The thumb of a robot hand sweeps 110° across the palm on this piece, which also carries the thumb's base hinge. Take the sweep axis as z.

- A 5 mm steel sleeve on that axis reaches up to z = 25, where a nut clamps it. The fixed ledge below ends at z = −5.5, but for two posts that bring in the rope: from 12 mm off the axis they rise to z = 0.8.
- One 0.5 mm rope, pulled from either end with up to 37 N, turns the piece. Its strands arrive at radius 7.5, z = −2.2, both from one side: at half sweep that is 55° from −x toward −y.
- The thumb's bone has an eye 9.2 mm wide and 11 mm across, at y = 10, z = 6, axis along x. It turns with a 5.05 mm sleeve, 14.8 mm long, with a 7 mm washer at each end.
- Two pistons that bend the thumb pivot on M3 screws at y = −10, z = 19, against faces at x = ±4.6. Each pulls with up to 23 N.
- A palm pad is held by M2 screws at y = −4.5, z = 5 and 11.

Ten a year.

Three jobs stack up along the axis: drum, fork and column.

The drum at the bottom has a rope groove at the given radius. The rope is one piece, pinched under a screw and washer in a brass insert at the middle of the sweep, so neither strand can slip.

The fork's two cheeks are 3 mm thick and 9.8 mm apart, which leaves the bone's eye 0.3 mm on each side. Their 5.35 mm bores run on the hinge sleeve, and recesses take the washers.

The column is 9.2 mm wide, as the piston faces ask, and leans back to the pivots, which get brass inserts. Both pistons pull 46 N, 11 mm above the section at z = 8. Over 9.2 × 11.5 mm less the bore, that bends it with about 3 MPa.

I print it in PA12 powder, as the fork, groove and cross holes face different ways. The main bore is printed at 4.6 mm, then reamed to 4.97 mm and pressed onto the steel sleeve. A powder print strays by a few tenths, so a bore printed at the finished size might leave the reamer nothing to cut, and the press fit has only 0.03 mm to lose. The 0.37 mm left for the reamer covers that.

CAD program (FreeCAD, mm):

```python
"""Thumb swivel."""

import FreeCAD as App
import Part
from FreeCAD import Vector

X = Vector(1, 0, 0)
Y = Vector(0, 1, 0)
Z = Vector(0, 0, 1)
WASHER_D = {2: 5, 3: 7}
INSERT_D = 4
SMALL_INSERT = (3, 3)  # brass heat-set insert M2: across, long
PILOT = {2: 1.7, 3: 2.5}  # for thread-forming screws
RUN = 0.3
GRIP, LEAD_IN = 0.05, 0.3  # interference of what is pressed into printed pieces, and the chamfer that leads it in
CMC_AT = (0, 10, 6)
THUMB_TRAVEL = {"sweep": (0, 110), "cmc": (0, 50), "mcp": (0, 75), "ip": (0, 80)}  # far enough to meet all four fingertips
LUG_R, LUG_T = 5.5, 3
INNER_X = 4.6
OUTER_X = INNER_X + RUN
WASHER_SINK = 0.8
SLEEVE_D = 5  # knurled where the bone's eye holds it
SLEEVE_HOLE = SLEEVE_D + GRIP + RUN
TENDON_D = 0.5
SPREAD_SEAT, SPREAD_PRINT = 4.97, 4.6  # the main bore as it is reamed, to be pressed onto its sleeve, and as it is printed
LEDGE_Z = (-11, -5.5)
SWEEP_R, SWEEP_Z, SWEEP_CLAMP_Z, SWEEP_RIM, COLUMN_R, COLUMN_H = 7.5, -2.2, -2.6, 8.2, 4, 25
THENAR_SCREWS = [(-4.5, 5), (-4.5, 11)]
BARREL_AT = (-10, 19)
EYE_R = 4.5

SWEEP_CLAMP = App.Placement(Vector(0, 0, 0), App.Rotation(Z, THUMB_TRAVEL["sweep"][1] / 2)) * App.Placement(
    Vector(SWEEP_R - TENDON_D / 2, 0, SWEEP_CLAMP_Z), App.Rotation(Y, 90)
)  # at half sweep, opposite the side from which the strands come


def hole(d, depth, at, along):
    """The cutter for a hole that starts at a point and goes along a direction."""
    return Part.makeCylinder(d / 2, depth, at, along)


def plate(points, tip, half):
    """A plate of (y, z) points, closed by an arc over its tip, that reaches half its thickness to each side of x = 0."""
    points = [Vector(-half, y, z) for y, z in points]
    arc = Part.Arc(points[-1], Vector(-half, *tip), points[0]).toShape()
    outline = Part.Wire(Part.makePolygon(points).Edges + [arc])
    return Part.Face(outline).extrude(X * (2 * half))


SWIVEL_Z = LEDGE_Z[1] + RUN

low, cmc = SWIVEL_Z, Vector(*CMC_AT)

# the drum for the sweep tendons
rim, root = SWEEP_RIM, SWEEP_R - TENDON_D / 2 - 0.1
profile = [(0, low), (rim, low), (rim, SWEEP_Z - 1), (root, SWEEP_Z - 0.4), (root, SWEEP_Z + 0.4), (rim, SWEEP_Z + 1), (rim, 0), (0, 0), (0, low)]
drum = Part.Face(Part.makePolygon([Vector(x, 0, z) for x, z in profile])).revolve(Vector(0, 0, 0), Z, 360)

# the column that carries the pistons' eyes
column = plate(
    [(BARREL_AT[0], BARREL_AT[1] - EYE_R), (-SWEEP_R, 8), (-SWEEP_R + 0.8, 0), (COLUMN_R, 0), (COLUMN_R, COLUMN_H), (-COLUMN_R, COLUMN_H), (BARREL_AT[0], BARREL_AT[1] + EYE_R)],
    (BARREL_AT[0] - EYE_R, BARREL_AT[1]),
    INNER_X,
)

# the fork for the metacarpal
fork = plate(
    [(CMC_AT[1], CMC_AT[2] + LUG_R), (-1, CMC_AT[2] + LUG_R), (-1, 0), (CMC_AT[1] - 3, 0), (CMC_AT[1], CMC_AT[2] - LUG_R)],
    (CMC_AT[1] + LUG_R, CMC_AT[2]),
    OUTER_X + LUG_T,
)

swivel = drum.fuse(column).fuse(fork).removeSplitter()

cutters = [
    Part.makeBox(2 * OUTER_X, 20 - COLUMN_R, COLUMN_H, Vector(-OUTER_X, COLUMN_R, 0)),
    hole(SLEEVE_HOLE, 20, cmc - X * 10, X),
]
for side in (-1, 1):
    cutters.append(hole(WASHER_D[3] + 2 * RUN, WASHER_SINK, cmc + X * (side * (OUTER_X + LUG_T)), X * -side))
cutters += [
    hole(SPREAD_PRINT, COLUMN_H - low, Vector(0, 0, low), Z),  # the lead-in is sized for the reamed bore
    Part.makeCone(SPREAD_SEAT / 2 - LEAD_IN, SPREAD_SEAT / 2 + LEAD_IN, 2 * LEAD_IN, Vector(0, 0, COLUMN_H - 2 * LEAD_IN)),
    hole(INSERT_D, 2 * INNER_X, Vector(-INNER_X, *BARREL_AT), X),
]
for spot in THENAR_SCREWS:
    cutters.append(hole(PILOT[2], 2 * INNER_X, Vector(-INNER_X, *spot), X))
insert_depth = SMALL_INSERT[1] + 0.8
cutters += [
    hole(WASHER_D[2] + 2 * RUN, 3, Vector(0, 0, 0), Z).transformed(SWEEP_CLAMP.toMatrix()),
    hole(SMALL_INSERT[0], insert_depth + 3, Vector(0, 0, -insert_depth), Z).transformed(SWEEP_CLAMP.toMatrix()),
]
for cutter in cutters:
    swivel = swivel.cut(cutter)

result = swivel.removeSplitter()
Part.show(result)
```
